Every motor needs a plate for its ratings that can still be read after years of coolant and 95 °C. It goes on the cast neck behind the mounting flange, a cylinder of 128 mm with a plain band 20.8 mm wide between two fillets. It should face upward. Bolt tips stand over the neck on the two upper diagonals, with their nearest side 4 mm above its surface, and reach 5 mm over the plain band from its rear edge. Nothing loads the plate. The text is marked later and needs about 110 mm of length. Order quantity is 2,000 a year.

Aluminium sheet bears the heat and coolant better than a printed paper label. I take 1050-H14, 0.3 mm thick: soft enough to roll to the neck's radius and stay there, so the glue doesn't have to hold it bent. It also passes well under the bolt tips.

The plate is 20.5 mm wide, so it lies between the fillets and its edges don't ride up on them. It covers 104° of the neck, centred on the top, which gives 116 mm of length for the text. Along the rear edge the bolt tips hide a spot of about 5 × 5 mm near each end and leave 96 mm between them, so lines of 110 mm must run in front of the tips. Laser cutting needs no die for such a plain strip. It is glued on, so the casting isn't drilled for it.

The model, in build123d:

```python
"""Rating plate, curved to the neck, whose axis is z. Its middle lies on +x, which points up on the motor; z = 0 is its rear edge."""

from build123d import *

NECK_D = 128
PLATE_W = 20.5
PLATE_T = 0.3
PLATE_ARC = 104


def outline(points, plane=Plane.XY):
    """A face through corners (u, v), or (u, v, radius) where the corner is rounded."""
    with BuildSketch(plane) as shape:
        with BuildLine():
            Polyline(*[p[:2] for p in points], close=True)
        make_face()
        for u, v, radius in (p for p in points if len(p) == 3):
            fillet(shape.vertices().sort_by_distance((u, v, 0))[0], radius)
    return shape.sketch


def half_section(*points):
    """Half the section of a round piece, through corners (r, z)."""
    return outline(points, Plane.XZ)


r = NECK_D / 2
with BuildPart() as plate:
    revolve(half_section((r, 0), (r + PLATE_T, 0), (r + PLATE_T, PLATE_W), (r, PLATE_W)).rotate(Axis.Z, -PLATE_ARC / 2), Axis.Z, PLATE_ARC)

result = plate.part
```
